Six audio modules, each 70 mm wide, 50 mm deep and 38 mm high, have to hang side by side in one unit of a 19-inch rack, held only at the front posts; each has two M3 threads in its underside, 35.6 mm apart across the width and 15 mm ahead of its rear face, and sockets front and back from 3 mm above the underside. Measured from the rack's centre line and the bottom edge of a standard 482.6 by 43.65 mm panel, the M6 rack screws sit 232.55 mm to each side at heights of 5.95 and 37.7 mm, the posts leave 450 mm clear, and the next unit lies 0.8 mm below. The modules weigh 1 kg together, a hand may press 100 N at mid-span without leaving a bend, and 500 a year are needed for indoor use, without dedicated dies.

The long span over a 0.8 mm gap governs. Sockets at both edges rule out a lip, so the floor is a plain strip, 50 mm deep. In 2 mm steel it sags 0.4 mm with its ends held; 1.5 mm would sag 0.9 mm and touch.

A cheek folded up at each end and an ear folded out from it hold those ends, all from one laser-cut blank bent on a press brake. S355MC is chosen to spring back from the hand, and bends at a 2 mm inside radius.

The body is 436 mm wide: six places of 71.2 mm plus the bends, rounded up. Twelve 3.7 mm holes at 35.6 mm pitch are countersunk from below, so no screw head uses up the gap. The cheeks reach the panel's top edge at the ears, where they carry most, and slope down at 45° towards the rear to save mass.

Slots of 10.3 by 6.8 mm take up post and bend error. Notches with 2 mm corner radii separate the bends at the ears' feet. Powder coat protects the steel.

The part in CadQuery (millimetres):

```python
"""Tray."""

import cadquery as cq

SHEET = 2
BEND_R = 2  # inside radius of all four bends
CORNER_R = 1.5  # free corners of ears and cheeks
RELIEF = 1  # how far the notch under each ear reaches past the bends
RELIEF_R = 2  # the floor's load passes round this corner into the ear
PANEL_W = 482.6
HEIGHT = 43.65
RACK_PITCH_X = 465.1
RACK_PITCH_Z = 31.75
SLOT_L = 10.3
SLOT_W = 6.8
SLOT_R = 1.5
BODY_W = 436
FLOOR_DEPTH = 50
CHEEK_SLOPE = 33  # the top rear corner is cut back this far, at 45 degrees
HOLE_COUNT = 12
HOLE_PITCH = 35.6
HOLE_FROM_REAR = 15
HOLE_D = 3.7
SINK_D = 6.3  # 90 degree countersink in the underside for flush ISO 7046 M3 heads
OUTER_R = BEND_R + SHEET
CHEEK_X = BODY_W / 2  # outer face of a cheek
BEND_X = CHEEK_X - OUTER_R  # where the flat of the floor ends
FRONT_Y = -BEND_R - RELIEF  # front edge of the floor
REAR_Y = FRONT_Y - FLOOR_DEPTH
NOTCH_X = CHEEK_X + BEND_R + RELIEF  # the notch's edge on the ear
NOTCH_Z = OUTER_R + RELIEF
HOLES = [((i - (HOLE_COUNT - 1) / 2) * HOLE_PITCH, REAR_Y + HOLE_FROM_REAR) for i in range(HOLE_COUNT)]
SLOTS = [(RACK_PITCH_X / 2, (HEIGHT + side * RACK_PITCH_Z) / 2) for side in (-1, 1)]

# Right cheek and ear: an angle standing on end
angle = (
    cq.Workplane("XY")
    .polyline([
        (CHEEK_X, REAR_Y), (CHEEK_X, 0), (PANEL_W / 2, 0), (PANEL_W / 2, SHEET),
        (CHEEK_X - SHEET, SHEET), (CHEEK_X - SHEET, REAR_Y),
    ])
    .close()
    .extrude(HEIGHT)
    .edges(cq.selectors.NearestToPointSelector((CHEEK_X, 0, HEIGHT / 2)))
    .fillet(BEND_R)
    .edges(cq.selectors.NearestToPointSelector((CHEEK_X - SHEET, SHEET, HEIGHT / 2)))
    .fillet(OUTER_R)
    .edges("|Y and >X")
    .fillet(CORNER_R)
)

# Sloping rear of the cheek
angle = angle.faces("<Y").edges(">Z").chamfer(CHEEK_SLOPE)
angle = angle.faces(">(0,-1,1)").edges("|X").fillet(CORNER_R)

# Relief notch where the two bends meet, and room for the floor's bend
angle = (
    angle.cut(
        cq.Workplane("XY", origin=(NOTCH_X - 2 * OUTER_R, FRONT_Y, 0))
        .box(2 * OUTER_R, 2 * OUTER_R, NOTCH_Z, centered=False)
    )
    .edges("|Y")
    .edges(cq.selectors.NearestToPointSelector((NOTCH_X, SHEET / 2, 0)))
    .fillet(CORNER_R)
    .cut(
        cq.Workplane("XY", origin=(CHEEK_X - SHEET, REAR_Y, 0))
        .box(SHEET, FLOOR_DEPTH, OUTER_R, centered=False)
    )
)

# Rack slots
angle = angle.cut(
    cq.Workplane("XZ")
    .pushPoints(SLOTS)
    .rect(SLOT_L, SLOT_W)
    .extrude(-SHEET)
    .edges("|Y")
    .fillet(SLOT_R)
)

# Floor, bent up into both cheeks, with the same end on the left
tray = (
    cq.Workplane("XZ", origin=(0, FRONT_Y, 0))
    .moveTo(BEND_X, 0)
    .radiusArc((CHEEK_X, OUTER_R), -OUTER_R)
    .lineTo(CHEEK_X - SHEET, OUTER_R)
    .radiusArc((BEND_X, SHEET), BEND_R)
    .lineTo(-BEND_X, SHEET)
    .radiusArc((-CHEEK_X + SHEET, OUTER_R), BEND_R)
    .lineTo(-CHEEK_X, OUTER_R)
    .radiusArc((-BEND_X, 0), -OUTER_R)
    .close()
    .extrude(FLOOR_DEPTH)
    .union(angle)
    .union(angle.mirror("YZ"))
)

# Round ends of both relief notches
notches = [
    tray.edges(cq.selectors.NearestToPointSelector(point)).val()
    for side in (-1, 1)
    for point in (
        (side * NOTCH_X, SHEET / 2, NOTCH_Z),
        (side * (CHEEK_X - SHEET / 2), FRONT_Y, NOTCH_Z),
    )
]
tray = tray.newObject(notches).fillet(RELIEF_R)

# Module holes, countersunk from below
underside = cq.Plane(origin=(0, 0, 0), xDir=(1, 0, 0), normal=(0, 0, -1))
tray = (
    tray.copyWorkplane(cq.Workplane(underside))
    .pushPoints([(x, -y) for x, y in HOLES])
    .cskHole(HOLE_D, SINK_D, 90)
)

result = tray
```
